The rear cover of a robot's electronics bay, 20 a year, continues a front skirt that ends at y = 160, measured from the mast axis. Both follow one outline, 274 mm wide with its rear face at y = 174, and stand 98 mm high; heights count from the lower edge. The deck's top is at 96.5, with screw heads 7 mm across and 4 high at x = ±72, y = 163.5, on which the cover can hang; two lugs that take screws from below are fixed inside its rear wall at x = ±88; and forks with 2 mm slots hold its front edges between heights of 9 and 17. It carries only itself and the odd knock, gets peroxide mist and wiping, is in plain view, and must come off without reaching inside.

It is a shallow U, so one strip of 1.5 mm aluminium does it, laser-cut, with both ends rolled to a 13.5 mm outer radius. At 1.5 mm plus white powder it still enters the 2 mm forks, which keep the seam flush. The ends stop at y = 160.5, which leaves a 0.5 mm joint to the front skirt.

Two tabs, 20 mm wide, fold in from the top edge and lie on the deck. Their 7.8 mm holes drop over the screw heads and locate the cover, so no fastener shows in its walls. A 1.5 mm relief beside each tab lets it fold without tearing the wall. The aluminium lugs are spot-welded on before coating. With their two screws out from below, the cover lifts off the heads and slides back.

CAD program (CadQuery, mm):

```python
"""Skirt back."""

import math
import cadquery as cq

SIDES = (1, -1)  # the robot's left (+x) and right; its front is -y, and the mast stands on the z axis
HALF_W, REAR = 137, 174
REAR_R = 13.5
SKIN_T, SKIN_BEND_R = 1.5, 1.5
RELIEF_W, RELIEF_PAST = 1.5, 1.5  # slots beside each tab
SKIRT_H = 98
SEAM_Y = REAR - REAR_R
SKIRT_TAB_REACH, SKIRT_TAB_HOLE, PEG_HOLE = 16, 10.5, 7.8  # each tab drops over the head of a deck screw
REAR_TAB_X = 72
REAR_TAB_W = 20
SPACERS = [(s * REAR_TAB_X, REAR - SKIRT_TAB_HOLE) for s in SIDES]


def flange(x, width, reach, t, r):
    """A right-angle bend and its leg, folded in from the top edge of the rear wall."""
    bend_y, bend_z = REAR - r - t, SKIRT_H - r - t
    outer, inner = (r + t) * math.sqrt(0.5), r * math.sqrt(0.5)
    return (
        cq.Workplane("YZ", origin=(x, 0, 0))
        .moveTo(REAR, bend_z)
        .threePointArc((bend_y + outer, bend_z + outer), (bend_y, SKIRT_H))
        .lineTo(REAR - reach, SKIRT_H)
        .lineTo(REAR - reach, SKIRT_H - t)
        .lineTo(bend_y, SKIRT_H - t)
        .threePointArc((bend_y + inner, bend_z + inner), (REAR - t, bend_z))
        .close()
        .extrude(width / 2, both=True)
    )


def tab_notch(x, width):
    """What a top edge gives up for a tab: the bend's height, and a relief at each end."""
    wall = cq.Workplane("XZ", origin=(x, REAR, SKIRT_H))
    notch = wall.rect(width, 2 * (SKIN_T + SKIN_BEND_R)).extrude(2 * SKIN_T, both=True)
    reliefs = (
        wall.pushPoints([(s * (width + RELIEF_W) / 2, 0) for s in SIDES])
        .slot2D(2 * (SKIN_T + SKIN_BEND_R + RELIEF_PAST), RELIEF_W, 90)
        .extrude(2 * SKIN_T, both=True)
    )
    return notch.union(reliefs)


# The rear wall and its rounded corners, up to the seam
back = (
    cq.Workplane("XY", origin=(0, SEAM_Y, 0))
    .slot2D(2 * HALF_W, 2 * REAR_R)
    .slot2D(2 * (HALF_W - SKIN_T), 2 * (REAR_R - SKIN_T))
    .extrude(SKIRT_H)
)
front = cq.Workplane("XY", origin=(0, SEAM_Y - 2 * REAR_R, 0)).box(
    3 * HALF_W, 2 * REAR_R, SKIRT_H, centered=(True, False, False)
)
back = back.cut(front)

for s in SIDES:
    back = back.cut(tab_notch(s * REAR_TAB_X, REAR_TAB_W))
    back = back.union(flange(s * REAR_TAB_X, REAR_TAB_W, SKIRT_TAB_REACH, SKIN_T, SKIN_BEND_R))

pegs = cq.Workplane("XY").pushPoints(SPACERS).circle(PEG_HOLE / 2).extrude(SKIRT_H + SKIN_T)
result = back.cut(pegs)
```
